A battery pack, 150 mm wide and 55 mm high, lies on a flat 5 mm aluminium deck in a wheeled robot and is pushed in lengthwise from behind. Its rear end is screwed down. We need something at two places along it that guides it in and keeps it from shifting sideways or hopping.

Measured from the pack's centre line, the deck reaches to 98 mm on either side, and can be tapped. There are 71 mm from deck to the plate above. At the front place a self-adhesive foam pad, 6 mm thick and 60 mm long, goes between your part and the pack, and should be squeezed by 2 mm. The rear place has no pad.

The pack weighs 4.5 kg. Over a door sill it may lift with 45 N, half of that at the front. On a floor tilted by 10° it leans sideways with about 8 N over both places. Indoors, sometimes damp. 400 a year.

Guiding and holding down can be one piece: a hat-shaped strap over the pack, laser cut from 1.5 mm DC01 steel, 30 mm wide, bent four times and zinc plated against the damp.

Inside it measures 152 mm, so the pack has 1 mm on each side to slide. The height is 55 + 6 - 2 = 59 mm, which squeezes the pad by the 2 mm asked. Without a pad the same strap clears the pack by 4 mm, and so one shape serves both places.

The front strap sees 22 N upward. Spread over the 60 mm pad in a 152 mm span, that gives at most 22 / 4 × (152 - 30) = 670 N mm, and with a section modulus of 11.25 mm³ about 60 MPa. Mild sheet takes that.

The feet turn outward and end at 97 mm, just on the deck. One M4 screw in each, at 89 mm, is reached from above beside the pack.

The model, in CadQuery:

```python
"""Battery strap."""

import cadquery as cq

CLEAR = {3: 3.4, 4: 4.5, 5: 5.5, 6: 6.6, 8: 9}      # ISO 273, medium
BATTERY = (300, 150, 55)
BATTERY_PLAY = 2
STRAP_T = 1.5
STRAP_W = 30
STRAP_SCREW_Y = 89
PAD_T = 6
PAD_SQUEEZE = 2


def hat(foot, span, height, thickness):
    """Outline of a top hat: feet on z = 0 out to `foot`, `span` wide and `height` high inside."""
    x, t = span / 2, thickness
    upper = [(foot, t), (x + t, t), (x + t, height + t)]
    lower = [(foot, 0), (x, 0), (x, height)]
    return (
        upper
        + [(-px, pz) for px, pz in upper[::-1]]
        + [(-px, pz) for px, pz in lower]
        + lower[::-1]
    )


STRAP_H = BATTERY[2] + PAD_T - PAD_SQUEEZE
STRAP_OUTLINE = hat(STRAP_SCREW_Y + 8, BATTERY[1] + BATTERY_PLAY, STRAP_H, STRAP_T)


def make_battery_strap():
    strap = (
        cq.Workplane("XZ")
        .polyline(STRAP_OUTLINE)
        .close()
        .extrude(STRAP_W / 2, both=True)
        # the inner radius of each bend is one thickness, the outer radius two
        .edges("|Y and (not (>X or <X or >Z or <Z))")
        .fillet(STRAP_T)
        .edges("|Y and (>Z or <Z) and (not (>X or <X))")
        .fillet(2 * STRAP_T)
    )
    holes = (
        cq.Workplane("XY")
        .pushPoints([(STRAP_SCREW_Y, 0), (-STRAP_SCREW_Y, 0)])
        .circle(CLEAR[4] / 2)
        .extrude(STRAP_T)
    )
    return strap.cut(holes)


result = make_battery_strap()
```
